- Drive tyre for a light robot car on smooth indoor floors and a 1 in 8 ramp.
- The axle must stand 33 mm above the floor.
- Rim: 51.4 mm diameter, 26 mm wide. A raised band round its middle is 21.6 mm wide and up to 53.5 mm across.
- The car's frame is 16.5 mm from the middle of the tyre on the inner side.
- Load 2.5 N per wheel, 3.5 N in a hard reversal; up to 3.3 N of push, forward and back, and scrubbing when the car turns on the spot.
- No glue: schools change tyres by hand.
- 6,000 a year.

Grip on a smooth floor with only 2.5 N of load calls for soft rubber, so this is natural rubber, compression-moulded between four tread segments and stripped off its core while warm.

The outside is 66 mm across, to put the axle at 33 mm. A solid tyre would be heavy and hard, so it is hollow with a 1.7 mm wall and gives a little under load. The crown is part of a sphere, so the middle carries most of the weight and the edges scrub less in a turn on the spot.

The beads have a 49.8 mm bore. On the 51.4 mm rim they are stretched by 3 %, which holds them without glue. The hollow is 0.1 mm wider than the rim's band on each side, so the band keeps the tyre in line.

The tread has 24 chevrons with shoulder blocks, 0.8 mm high.

The model, in FreeCAD:

```python
"""Tyre. A hollow carcass with a spherical crown; its beads are stretched over the rim on both sides of the band."""

import math
import FreeCAD as App
import Part
from FreeCAD import Vector

TYRE_D, TYRE_W, TYRE_WALL, TREAD_H, TREAD_COUNT = 66, 26, 1.7, 0.8, 24
SHOULDER_Z, BEAD_STRETCH = 11.3, 0.8
CHEVRON_Z, CHEVRON_L, CHEVRON_SLANT = (0.8, 5.6), 5.8, 3.4
SEAM_W, SEAM_H = 0.5, 0.3  # the bead round the middle of the tread
BLOCK_Z, BLOCK_L = (7, 11), 5.6
RIM_R = 25.7
BAND_HALF = 10.8

crown, half, bead, (near, far) = TYRE_D / 2 - TREAD_H, TYRE_W / 2, RIM_R - BEAD_STRETCH, CHEVRON_Z
shoulder = math.sqrt(crown**2 - SHOULDER_Z**2)
origin, axis = Vector(0, 0, 0), Vector(0, 0, 1)

x = shoulder - 1
chevron = Part.Face(Part.makePolygon([
    Vector(x, CHEVRON_SLANT - CHEVRON_L / 2, near),
    Vector(x, CHEVRON_SLANT + CHEVRON_L / 2, near),
    Vector(x, CHEVRON_L / 2, far),
    Vector(x, -CHEVRON_L / 2, far),
    Vector(x, CHEVRON_SLANT - CHEVRON_L / 2, near),
])).extrude(Vector(TYRE_W / 4, 0, 0))
block = Part.makeBox(TYRE_W / 4, BLOCK_L, BLOCK_Z[1] - BLOCK_Z[0], Vector(x, -BLOCK_L / 2, BLOCK_Z[0]))

# the sphere's seam line is turned to -X, clear of the blocks
ball = Part.makeSphere(TYRE_D / 2).rotated(origin, axis, 180)
pitch = []
for shape in (chevron, block):
    trimmed = shape.common(ball)
    pitch += trimmed.Solids + trimmed.mirror(origin, axis).Solids

blocks = []
for i in range(TREAD_COUNT):
    angle = (i + 0.5) * 360 / TREAD_COUNT
    blocks += [shape.rotated(origin, axis, angle) for shape in pitch]

profile = Part.Face(Part.Wire([
    Part.Arc(
        Vector(shoulder, 0, -SHOULDER_Z),
        Vector(crown, 0, 0),
        Vector(shoulder, 0, SHOULDER_Z),
    ).toShape(),
    Part.Arc(
        Vector(shoulder, 0, SHOULDER_Z),
        Vector(shoulder - 1.1, 0, half - 0.5),
        Vector(shoulder - 2.8, 0, half),
    ).toShape(),
    Part.LineSegment(Vector(shoulder - 2.8, 0, half), Vector(bead, 0, half - 0.3)).toShape(),
    Part.LineSegment(Vector(bead, 0, half - 0.3), Vector(bead, 0, -(half - 0.3))).toShape(),
    Part.LineSegment(Vector(bead, 0, -(half - 0.3)), Vector(shoulder - 2.8, 0, -half)).toShape(),
    Part.Arc(
        Vector(shoulder - 2.8, 0, -half),
        Vector(shoulder - 1.1, 0, -(half - 0.5)),
        Vector(shoulder, 0, -SHOULDER_Z),
    ).toShape(),
]))
carcass = profile.revolve(origin, axis, 360)

seam = Part.makeCylinder(crown + SEAM_H, SEAM_W, Vector(0, 0, -SEAM_W / 2))
cavity = Part.makeSphere(crown - TYRE_WALL).common(
    Part.makeCylinder(crown, 2 * (BAND_HALF + 0.1), Vector(0, 0, -(BAND_HALF + 0.1)))
)

tyre = carcass.multiFuse(blocks + [seam]).removeSplitter()
result = tyre.cut(cavity).removeSplitter()
Part.show(result)
```
